- Locks the rear drawer of a floor robot. A thumb presses it down to release; pushing the drawer in must lock it unaided.
- Datum: floor under the robot's centre; rearward distance r, height z, mm.
- Guide in the drawer: a groove 39.4 wide, r 145.4 to 148.3, and behind it a shaft 33.2 wide, open to the rear at r 160. These sizes hold at z 22.5; both narrow upward by 0.6 degrees a side, to 38.5 (r 145.8 to 147.9) and 32.3 at the ceiling. Ceiling at z 64.2, with a slot 20.8 wide for the catch.
- Lower stop at z 33; required travel 4.
- A 5.4 mm coil spring pushes up at r 152, 2 to 4.5 N.
- The robot's shell ends at z 68.5, and the inside of its wall is at r 157.6. A slot through the wall over the latch, z 71.4 to 72.6, is wider than the catch. The catch must hold behind that wall.
- Foam seals push the drawer out with about 6 N.
- Wet fingers and dust; 60,000 a year.

A latch that jams in its guide would be worse than none, so the ramp comes first. It rises at 27 degrees, shallow enough for the shell's edge to press the latch down and not wedge it. The hook tops out at z 71.8, which overlaps the shell by 3.3 mm, 2.9 of it solid wall below the slot. The 4 mm travel therefore frees it with 0.7 mm to spare.

A flange 38 mm wide and 1.6 mm thick runs in the groove, and its 27 mm height keeps the latch square. The button is 32 x 14 mm, ends about flush with the drawer's rear and has three shallow grip grooves.

Acetal slides without grease and wears well at the hook. The button is cored from the front and the part above it from the rear, which keeps walls near 1.6 mm. The ramp is split into four ribs for the same reason. All of it draws along one axis, so the mould needs no slide.

CAD program (CadQuery, mm):

```python
"""Latch. The piece's z points to the rear, from 0 at r 146. Outlines are (across, height above the floor); the ramp's is (height, z)."""

import cadquery as cq

DRAFT = 0.6
WALL, THIN = 2, 1.6
BODY_R, HEIGHT = 160, 80
CATCH_Z = 72
BIN_Z1 = 66.2
ARCH_Z = 68.5
LATCH_X = -146
LATCH_Y = 16
LATCH_Z0 = 37
LATCH_Z1 = 51


def rect(x0, x1, y0, y1, r):
    return cq.Sketch().polygon([(x0, y0), (x1, y0), (x1, y1), (x0, y1), (x0, y0)]).vertices().fillet(r)


def rise(outline, z0, z1, taper=DRAFT):
    """Extrudes an outline from z0 to z1; it narrows by the draft on the way."""
    return cq.Workplane("XY", origin=(0, 0, z0)).placeSketch(outline).extrude(z1 - z0, taper=taper)


HOOK_Y, HOOK_X, HOOK_RAMP = 10, -157.25, 8.5  # the ramp rises at 27 degrees
LATCH_TOP, LATCH_DEEP = BIN_Z1 - WALL, BODY_R + LATCH_X

hook = LATCH_X - HOOK_X

plate = cq.Workplane("XY", origin=(0, LATCH_Z0, 0)).box(
    2 * (LATCH_Y + 3), LATCH_TOP - LATCH_Z0, THIN, centered=(True, False, False)
)
pocket = (
    rise(rect(-LATCH_Y + THIN, LATCH_Y - THIN, LATCH_Z1, LATCH_TOP - THIN, 1), hook, THIN)
    .faces("<Z")
    .edges()
    .fillet(THIN / 2)
)
latch_core = (
    rise(rect(-LATCH_Y + THIN, LATCH_Y - THIN, LATCH_Z0 + THIN, LATCH_Z1 - THIN, 1), 0, LATCH_DEEP - 1.4)
    .faces(">Z")
    .edges()
    .fillet(THIN / 2)
)
ramp = (
    cq.Workplane("YZ", origin=(-HOOK_Y, 0, 0))
    .polyline([
        (LATCH_TOP - 1, hook),
        (CATCH_Z - 0.2, hook - 0.1),
        (CATCH_Z - 0.2, hook - 0.8),
        (ARCH_Z - 0.6, hook - HOOK_RAMP),
        (LATCH_TOP - 1, hook - HOOK_RAMP - 0.1),
    ])
    .close()
    .extrude(2 * HOOK_Y)
)
# the ramp is four ribs
gaps = (
    cq.Workplane("XY", origin=(0, 0, THIN))
    .pushPoints([(y, (LATCH_TOP + HEIGHT) / 2) for y in (-6, 0, 6)])
    .rect(4.2, HEIGHT - LATCH_TOP)
    .extrude(hook - WALL - THIN, taper=DRAFT)
)

result = (
    plate
    .union(rise(rect(-LATCH_Y, LATCH_Y, LATCH_Z0, LATCH_TOP, 1), THIN, hook))
    .union(rise(rect(-LATCH_Y, LATCH_Y, LATCH_Z0, LATCH_Z1, 2), THIN, LATCH_DEEP + 0.4))
    .cut(pocket)
    .cut(latch_core)
    .union(ramp)
    .cut(gaps)
)

# thumb grip
for k in range(3):
    y, long = LATCH_Z0 + 9.5 - 2.2 * k, 9 - 3 * k
    groove = rect(-long / 2, long / 2, y - 0.55, y + 0.55, 0.5)
    result = result.cut(rise(groove, LATCH_DEEP + 0.4, LATCH_DEEP + 0.1, taper=0))
```
